A squeegee trails behind our floor scrubber and sucks up the water between two rubbers. Yours is the front one. It has to let the water in along its whole width, yet close the gap enough for the suction to work.

Everything is measured from the underside of the squeegee's top plate and from the centreline. The rubber stands against the front face of a plastic body, a concave arc of 940 mm radius, 30 deep, ending 412 to each side. A metal strap clamps it from the front down to 29. Five M5 screws pass through it 13 down, at 180 mm spacing from the centreline. Small castors hold the top plate's underside 45 mm above the floor. The rear rubber reaches 440 to each side.

It drags over polished stone and must not mark it. 50 a year for new machines, plus spares.

To wipe, the lip has to bend back. The floor is 45 mm below the top plate, so I make the strip 49 high; it lays over by 4 mm and then the castors carry the rest.

Water enters by eight notches in the lower edge, each 6 wide and 10 high, about 98 mm apart. With the lip laid over, some 6 mm of their height stays open. The lip between them stays on the floor and keeps the suction up.

Natural rubber, 4 mm thick, is supple and wears well on smooth stone. It has to be a red, non-marking grade, since the carbon black in black rubber can streak the floor. The strip is cut flat, about 880 mm long, and takes the 940 mm curve when it is clamped. It ends 424 to each side, inside the rear rubber's reach, so water that slips past an end is still wiped. Five 5.5 mm holes clear the screws. Their 180 mm spacing is measured straight across, so along the flat strip the holes lie at the middle and 180.7 and 368.7 mm to each side of it.

The model, in FreeCAD:

```python
"""Front blade, in its clamped curve. x = 0 is the centreline, y = 0 the centre of the 940 mm arc, ahead of the blade; z points up, and the top plate's underside is at z = 74."""

import math
import FreeCAD as App
import Part
from FreeCAD import Vector

UP = Vector(0, 0, 1)
CLEAR = {3: 3.4, 4: 4.5, 5: 5.5, 6: 6.6, 8: 9, 10: 11}
BLADE_Z = 25
BLADE_T = 4
FRONT_R = 940
FRONT_END = 424
CROWN_Z = 74
FRONT_SCREW_PITCH = 180
BLADE_SCREW_Z = 61


def hoop(inside, t, z, middle, half):
    """Part of a ring about z, half degrees to each side of the direction middle."""
    section = Part.Face(Part.makePolygon([
        Vector(inside, 0, z[0]),
        Vector(inside + t, 0, z[0]),
        Vector(inside + t, 0, z[1]),
        Vector(inside, 0, z[1]),
        Vector(inside, 0, z[0]),
    ]))
    section.rotate(Vector(0, 0, 0), UP, middle - half)
    return section.revolve(Vector(0, 0, 0), UP, 2 * half)


def screw_hole(x):
    """A screw hole through the blade, pointing forward; x is measured on the blade."""
    a = math.asin(x / FRONT_R)
    way = Vector(-math.sin(a), math.cos(a), 0)
    start = way * -(FRONT_R + 5) + Vector(0, 0, BLADE_SCREW_Z)
    return Part.makeCylinder(CLEAR[5] / 2, 20, start, way)


FRONT_SCREWS = [screw_hole(k * FRONT_SCREW_PITCH) for k in range(-2, 3)]

inside = FRONT_R - BLADE_T
blade = hoop(inside, BLADE_T, (BLADE_Z, CROWN_Z), -90, math.degrees(math.asin(FRONT_END / inside)))
blade = blade.cut(FRONT_SCREWS)

notch = Part.makeBox(6, 20, 10, Vector(-3, -FRONT_R - 8, BLADE_Z))
blade = blade.cut([notch.rotated(Vector(0, 0, 0), UP, 6 * k - 21) for k in range(8)])  # notches let water in

result = blade
Part.show(result)
```
